Housing for the ram of a ball-screw drive. It joins a frame plate below to a bearing block above, carries 14.7 kN of pull between them, and stops the ram turning. Datum: lower face, z = 0, on the screw's axis.

- Both neighbours: M6 screws at (±27, ±36), 5 mm dowels at (15, 38) and (−15, −38).
- The ram's head is 62 mm across and 53 mm long and travels 64 mm. A rubber buffer stands 2 mm into the housing at each end.
- A cap in the bearing block, 68 mm across, holds the screw's bearings in. It rests on the housing's upper face, round the bore, which must stay small enough to back it.
- Two bronze sliders on the ram, front and back, 12 mm wide and 26 mm long with round ends, reach out to y = ±42. They take 13 N·m. Their middle is at z = 83 with the ram drawn back, and goes 2 mm higher and 62 mm lower. They run in grease and are fitted from outside.
- With the ram drawn back, its grease nipple faces the back at z = 111.5.
- A valve plate bolts to the right side, x = 36, with M5 at y = ±28, z = 65.

300 a year.

Length follows from the ram: 53 mm of head, 64 mm of travel and two buffers standing in by 2 mm make 121 mm. I mill the barrel from a 6061 block, 72 × 90 mm, and anodise it black. A rectangular outside gives flat faces for the valve plate and covers.

The bore is 64 mm, 1 mm clear of the ram's head. Front and back walls are 13 mm thick, and a slot 12.06 mm wide and 96 mm long runs through each. The sliders have 5 mm spare beyond their normal stroke at each end. Their force is 13 N·m / (2 × 36.7 mm) = 177 N each, or about 1.3 MPa over their 14 mm of straight flank, low for bronze on greased aluminium. Covers with four M3 screws close the slots and hold the grease.

Four M6 threads at each end, 16 mm deep, share the pull at 3.7 kN each. A plugged M10 × 1 port reaches the nipple. Pockets 13 mm deep beside the slots save weight.

The part in FreeCAD (millimetres):

```python
"""Barrel."""

import math
import FreeCAD as App
import Part
from FreeCAD import Vector

RIGHT = Vector(1, 0, 0)
BACK = Vector(0, 1, 0)
FRONT = Vector(0, -1, 0)
UP = Vector(0, 0, 1)
DOWN = Vector(0, 0, -1)
EDGE, CORNER = 0.5, 1  # chamfers of edges, and of a block's upright corners
TIGHT = -0.02
POINT = 140
PITCH = {3: 0.5, 4: 0.7, 5: 0.8, 6: 1, 8: 1.25, 10: 1.5}


def on_z(z, spots):
    return [Vector(x, y, z) for x, y in spots]


def corners(x, y):
    return [(x, y), (-x, y), (-x, -y), (x, -y)]


BARREL_Z = 483
BEARING_Z = 604
STROKE, OVERRUN = 60, 2  # of the ram, and its run on to a buffer at each end
BARREL_SCREWS, BARREL_DOWELS = corners(27, 36), [(15, 38), (-15, -38)]
BUFFER_T = 4
BUFFER_SEAT = 2
DOWEL_DEPTH = 8
NUT_FLANGE_T = 11
NUT_Z = BEARING_Z - BUFFER_T + BUFFER_SEAT - OVERRUN - NUT_FLANGE_T
MOTOR_W = 72
BARREL_W, BARREL_D, BARREL_BORE = MOTOR_W, 90, 64
BARREL_H = BEARING_Z - BARREL_Z
SLIDER_W = 12
SLIDER_L = 26
SLIDER_Z = 566
SLOT_L = SLIDER_L + STROKE + 2 * (OVERRUN + BUFFER_T - BUFFER_SEAT + 1)
SLOT_Z = SLIDER_Z - STROKE / 2 - BARREL_Z
SLOT_DEPTH = 15
COVER_SCREWS = corners(11, 36)
PLATE_SCREW_Y, PLATE_SCREW_Z = (-28, 28), (548, 628)  # of the valve plate


def block(width, depth, height):
    """Block with chamfered upright corners and both of its rims chamfered."""
    x, y, c = width / 2, depth / 2, CORNER
    points = [
        Vector(-x + c, -y, 0), Vector(x - c, -y, 0),
        Vector(x, -y + c, 0), Vector(x, y - c, 0),
        Vector(x - c, y, 0), Vector(-x + c, y, 0),
        Vector(-x, y - c, 0), Vector(-x, -y + c, 0),
    ]
    outline = Part.Face(Part.makePolygon(points + points[:1]))
    solid = outline.extrude(UP * height)
    rims = [e for e in solid.Edges if e.BoundBox.ZLength < 0.01]
    return solid.makeChamfer(EDGE, rims)


def pocket(x, way, width, height, radius, depth):
    """Pocket that saves weight, in the front or back of the barrel."""
    y = -BARREL_D / 2 if way.y < 0 else BARREL_D / 2 - depth
    box = Part.makeBox(width, depth, height, Vector(x - width / 2, y, (BARREL_H - height) / 2))
    return box.makeFillet(radius, [e for e in box.Edges if e.BoundBox.YLength > 1])


def drill(solid, at, way, d, depth, core_d, core_depth):
    """Cuts like holes whose mouths `at` lie in a face that looks along `way`."""
    for p in at:
        solid = solid.cut(Part.makeCylinder(d / 2, depth, p, -way))
        solid = solid.cut(Part.makeCylinder(core_d / 2, core_depth, p, -way))
        point_h = core_d / 2 / math.tan(math.radians(POINT / 2))
        solid = solid.cut(Part.makeCone(core_d / 2, 0, point_h, p - way * core_depth, -way))
    return solid


def tapped(solid, at, way, d, depth):
    pitch = PITCH[d]
    return drill(solid, at, way, d, depth, round((d - pitch) * 20) / 20, depth + 3 * pitch)


def reamed(solid, at, way, d, depth):
    return drill(solid, at, way, d, depth, round(d - 0.2, 1), depth + 1)


def slider_slot(way):
    """Upright slot for a slider, cut inwards from the outer face of the barrel."""
    r = (SLIDER_W + 0.06) / 2
    y = way.y * BARREL_D / 2
    low, high = SLOT_Z - SLOT_L / 2 + r, SLOT_Z + SLOT_L / 2 - r
    a, b = Vector(-r, y, low), Vector(r, y, low)
    c, d = Vector(r, y, high), Vector(-r, y, high)
    outline = Part.Wire([
        Part.Arc(a, Vector(0, y, low - r), b).toShape(),
        Part.LineSegment(b, c).toShape(),
        Part.Arc(c, Vector(0, y, high + r), d).toShape(),
        Part.LineSegment(d, a).toShape(),
    ])
    return Part.Face(outline).extrude(way * -SLOT_DEPTH)


barrel = block(BARREL_W, BARREL_D, BARREL_H)

for way in (FRONT, BACK):
    for x in (-25, 25):
        barrel = barrel.cut(pocket(x, way, 16, 76, 6.5, 13))

barrel = barrel.cut(Part.makeCylinder(BARREL_BORE / 2, BARREL_H))
barrel = tapped(barrel, on_z(BARREL_H, BARREL_SCREWS), UP, 6, 16)
barrel = tapped(barrel, on_z(0, BARREL_SCREWS), DOWN, 6, 16)
barrel = reamed(barrel, on_z(BARREL_H, BARREL_DOWELS), UP, 5 + TIGHT, DOWEL_DEPTH)
barrel = reamed(barrel, on_z(0, BARREL_DOWELS), DOWN, 5 + TIGHT, DOWEL_DEPTH)
for way in (FRONT, BACK):
    at = [Vector(x, way.y * BARREL_D / 2, SLOT_Z + z) for x, z in COVER_SCREWS]
    barrel = tapped(barrel, at, way, 3, 8)

# with the ram drawn back, the nut's grease nipple stands behind this port
grease = Vector(0, BARREL_D / 2, NUT_Z + NUT_FLANGE_T / 2 - BARREL_Z)
barrel = barrel.cut(Part.makeCylinder(10 / 2, (BARREL_D - BARREL_BORE) / 2 + 0.5, grease, FRONT))

plate = [Vector(BARREL_W / 2, y, PLATE_SCREW_Z[0] - BARREL_Z) for y in PLATE_SCREW_Y]
barrel = tapped(barrel, plate, RIGHT, 5, 11)

for way in (FRONT, BACK):
    barrel = barrel.cut(slider_slot(way))

result = barrel.removeSplitter()
Part.show(result)
```
